The slim rear leg of a restaurant robot needs its white outer cover. Heights are from the floor, y runs rearward from the robot's middle. A dark liner closes the leg's tray side; cover and liner meet at y = 218, where the leg is 188 mm wide and 1,126 mm high. Below, the leg widens into the white sides of the tray bay, which end at y = 180, 438 mm apart over their outsides, with their rim at 303 mm. That rim is 9 mm wide; inside it lies the bay's dark floor, and the liner's foot reaches out to x = ±178 and down to 287 mm. The bottom meets a pan whose edge is at 262 mm, beside a steel plate with its top at 265 and its rear edge at y = 249. Inside stands a post, 40 mm wide and 1,040 mm high, which reaches back to y = 230. Screws come through the liner at x = ±72, at heights of 420, 735 and 945 mm, with their seats ending at y = 231. The back may reach y = 263. It gets wiped daily and bumped by chairs. 2,000 a year.

A cover 860 mm high with a flared foot, 2,000 times a year, suits one ABS moulding with 3 mm walls. It draws to the rear, so its sides lean by 2 degrees. The back lies at y = 255, which leaves about 22 mm between the post and the wall's inside.

No screw shows from behind: six bosses grow from the back wall to y = 231, where the liner's seats meet them, and their 2.3 mm cored holes take tapping screws.

The sides flare with a radius of 100 mm into the bay's rim, and outer edges are rounded to 10 mm, which wipes clean. Seams of 0.6 mm to the bay's sides and the pan take up moulding spread. The wide foot is far from any screw, so a small lip inside it stands 0.3 mm off the steel plate's edge and backs it when a chair hits.

The part in CadQuery (millimetres):

```python
"""Spine shell."""

import math
import cadquery as cq

WALL = 3  # moulded covers
SEAM = 0.6  # between two covers
PLAY = 0.3  # between the lip and the steel plate's edge
DRAFT = math.tan(math.radians(1))
BOTH = (1, -1)  # left, right
FAR = 400  # cutters reach past every cover
BASE_PLAN = (245, 263, 156, 178, 70)
PLATE_INSET = 14
BODY_INSET = 8
PAN_Z = 244
BODY_Z = 262
SILL_Z = 303
EDGE_R, SILL_INSET = 10, 17  # the white edge, and where the tray bay's dark floor begins
LINER_Y, SPLIT_Y, SIDE_Y = 202, 218, 180  # tray face of the legs; dark to white; ends of the tray bay's sides
LEG_DRAFT = math.tan(math.radians(2))
LINER_X, LINER_Z = 178, 287  # where the liners' feet end, outward and downward
SPINE = (94, 100, 1126, 55)
CUP_Y = 231  # where the liners' screw cups meet the shells' bosses
SPINE_SCREWS = [(s * 72, z) for z in (420, 735, 945) for s in BOTH]


def bow(reach, corner, span, radius):
    """Radius of a bowed side."""
    rise = reach - corner - radius
    return (rise**2 + span**2) / (2 * rise) + radius


def plan(shape, inset, z=0):
    """An outline in plan, drawn in by inset: four bowed sides and four corners."""
    half_x, half_y, x, y, radius = shape
    first = math.asin(y / (bow(half_x, x, y, radius) - radius))
    last = math.pi / 2 - math.asin(x / (bow(half_y, y, x, radius) - radius))
    start, middle, end = [
        (x + (radius - inset) * math.cos(a), y + (radius - inset) * math.sin(a))
        for a in (first, (first + last) / 2, last)
    ]
    outline = cq.Workplane("XY", origin=(0, 0, z)).moveTo(start[0], -start[1])
    for s in BOTH:
        for via, to in (
            ((half_x - inset, 0), start),
            (middle, end),
            ((0, half_y - inset), (-end[0], end[1])),
            ((-middle[0], middle[1]), (-start[0], start[1])),
        ):
            outline = outline.threePointArc((s * via[0], s * via[1]), (s * to[0], s * to[1]))
    return outline.close()


def leg_profile(leg, inset, y):
    """A leg seen from the front: upright sides that flare into the tray bay."""
    half, flare, top, corner = leg
    sill = SILL_Z - (SPLIT_Y - SIDE_Y) * LEG_DRAFT - inset
    half, flare, top, corner = half - inset, flare + inset, top - inset, corner - inset
    return (
        cq.Workplane("XZ", origin=(0, y, 0))
        .moveTo(300, 200)
        .lineTo(300, sill)
        .lineTo(half + flare, sill)
        .tangentArcPoint((half, sill + flare), relative=False)
        .lineTo(half, top - corner)
        .tangentArcPoint((half - corner, top), relative=False)
        .lineTo(corner - half, top)
        .tangentArcPoint((-half, top - corner), relative=False)
        .lineTo(-half, sill + flare)
        .tangentArcPoint((-half - flare, sill), relative=False)
        .lineTo(-300, sill)
        .lineTo(-300, 200)
        .close()
    )


def leg_body(leg, depth):
    """The white body at the rear, or what lies depth inside it."""
    profiles = [
        leg_profile(leg, depth + (y - SPLIT_Y) * LEG_DRAFT, y).val()
        for y in (SIDE_Y - 10 - depth, 280)
    ]
    inset = BODY_INSET + depth
    body = cq.Workplane(obj=cq.Solid.makeLoft(profiles, True)).intersect(
        plan(BASE_PLAN, inset, PAN_Z - depth).extrude(1200 - PAN_Z + depth)
    )
    wall = plan(BASE_PLAN, inset).val()

    def on_rim(edge):
        middle = edge.positionAt(0.5)
        return (
            edge.BoundingBox().zmin > BODY_Z + 20
            and cq.Vertex.makeVertex(middle.x, middle.y, 0).distance(wall) < 0.01
        )

    return body.edges().filter(on_rim).fillet(EDGE_R - depth)


def dark_zone():
    """Where the dark liners and the tray bay's floor take the place of the white shells."""
    z = LINER_Z - 2
    floor = cq.Workplane("XY", origin=(0, 0, z))
    return (
        floor.rect(2 * FAR, 2 * LINER_Y)
        .extrude(1000)
        .union(
            cq.Workplane("XY", origin=(0, 0, z))
            .rect(2 * (LINER_X + SEAM), 2 * SPLIT_Y)
            .extrude(1000)
        )
        .intersect(plan(BASE_PLAN, SILL_INSET, z).extrude(1000))
    )


def peg(x, y, z, d, d_end, length):
    """A tapered peg that runs to the rear."""
    return cq.Workplane(
        obj=cq.Solid.makeCone(d / 2, d_end / 2, length, cq.Vector(x, y, z), cq.Vector(0, 1, 0))
    )


top = 1200
height = 30
cored = 17.5

shell = leg_body(SPINE, 0).cut(leg_body(SPINE, WALL))

# screw bosses
middle_body = leg_body(SPINE, WALL / 2)
for x, z in SPINE_SCREWS:
    outside = peg(x, CUP_Y, z, 6.2, 6.2 + 2 * height * DRAFT, height)
    shell = shell.union(outside.intersect(middle_body))

# a lip backs the flared foot against the body plate's edge
lip = (
    plan(BASE_PLAN, BODY_INSET + WALL / 2, BODY_Z)
    .extrude(SEAM + 2)
    .cut(plan(BASE_PLAN, PLATE_INSET - PLAY, BODY_Z).extrude(SEAM + 2))
)
shell = shell.union(lip)

for x, z in SPINE_SCREWS:
    shell = shell.cut(peg(x, CUP_Y - 1, z, 2.3, 2.3 - cored * DRAFT, cored + 1))

shell = shell.cut(dark_zone()).intersect(
    cq.Workplane("XY", origin=(-FAR, SIDE_Y + SEAM, BODY_Z + SEAM)).box(
        2 * FAR, FAR - SIDE_Y - SEAM, top - BODY_Z - SEAM, centered=False
    )
)

result = shell
```
